- Drives a toothed belt that moves one axis of a take-out robot, 200 mm per turn.
- Datum: the gearbox's output face, z = 0, on the shaft's axis.
- Shaft: 22 mm diameter from z = 20 to 56, starting at a 30 mm collar. Its 6 mm key lies from z = 25 to 53 and stands 13.4 mm from the axis.
- Shaft end: M8 thread, with a 28 mm washer, 3 mm thick.
- Belt: AT5 profile, 5 mm pitch, 32 mm wide, centred on z = 39, wrapped over 180°. Rimmed rollers beside the pulley guide it sideways; their rims come within 45 mm of the axis.
- Load: 1,140 N peak belt force in both directions, up to 900 rpm.
- Quantity: two per robot, 800 a year.

A travel of 200 mm per turn at 5 mm pitch means 40 teeth, which gives a 62.4 mm outside diameter. Half of them are in mesh, so the peak is 57 N a tooth and aluminium is enough. Stock AT5 toothed bar already has the teeth: I saw it, turn it and broach the keyway.

The toothed part is 36 mm wide, 2 mm more than the belt at each side. It has no flanges, because the rollers do the guiding. That lets the bar keep its full profile from end to end.

A 36 mm boss, 1 mm high, rests on the shaft's collar. The other face stands 1 mm beyond the shaft's end, so the washer clamps the pulley and not the shaft. The peak torque of 36 N m loads the keyway's side with about 3,300 / (2.4 x 22) = 62 MPa, which 6061-T6 carries well.

The model, in CadQuery:

```python
"""Drive pulley.

Here z = 0 is the pulley's side of the gearbox's mounting plate, 12 mm beyond the gearbox's output face: add 12 for the brief's z.
"""

import math
import cadquery as cq

LEAD_IN = 0.5
TEETH = 40
PULLEY_D = 62.4
GROOVE_DEPTH = 1.1
GROOVE_TOP = 3.6
GROOVE_ROOT = 2.6
MOUNT_T, WHEEL_GAP, WHEEL_W = 12, 9, 36
SHAFT, KEY, HUB = 22, 6, 36
COLLAR_H = 20


def pulley_outline():
    """The section of the AT5 toothed bar."""
    r, points = PULLEY_D / 2, []
    for k in range(TEETH):
        for radius, width in ((r, -GROOVE_TOP), (r - GROOVE_DEPTH, -GROOVE_ROOT), (r - GROOVE_DEPTH, GROOVE_ROOT), (r, GROOVE_TOP)):
            angle = 2 * math.pi * k / TEETH + width / 2 / radius
            points.append((radius * math.cos(angle), radius * math.sin(angle)))
    return points


def key_height(shaft, key):
    """How far a DIN 6885 key stands from the axis."""
    return shaft / 2 + key * 0.4


def keyway_height(shaft, key):
    return key_height(shaft, key) + 0.2


start, end = COLLAR_H - MOUNT_T, WHEEL_GAP + WHEEL_W

hub = cq.Workplane("XY", origin=(0, 0, start)).circle(HUB / 2).extrude(WHEEL_GAP - start)
bore = cq.Workplane("XY", origin=(0, 0, start)).circle(SHAFT / 2).extrude(end - start)
keyway = cq.Workplane("XY", origin=(0, 0, start)).box(
    keyway_height(SHAFT, KEY), KEY, end - start, centered=(False, True, False)
)

wheel = (
    cq.Workplane("XY", origin=(0, 0, WHEEL_GAP))
    .polyline(pulley_outline())
    .close()
    .extrude(WHEEL_W)
    .union(hub)
    .cut(bore)
    .faces("<Z")
    .edges()
    .chamfer(LEAD_IN)
    .cut(keyway)
)

result = wheel
```
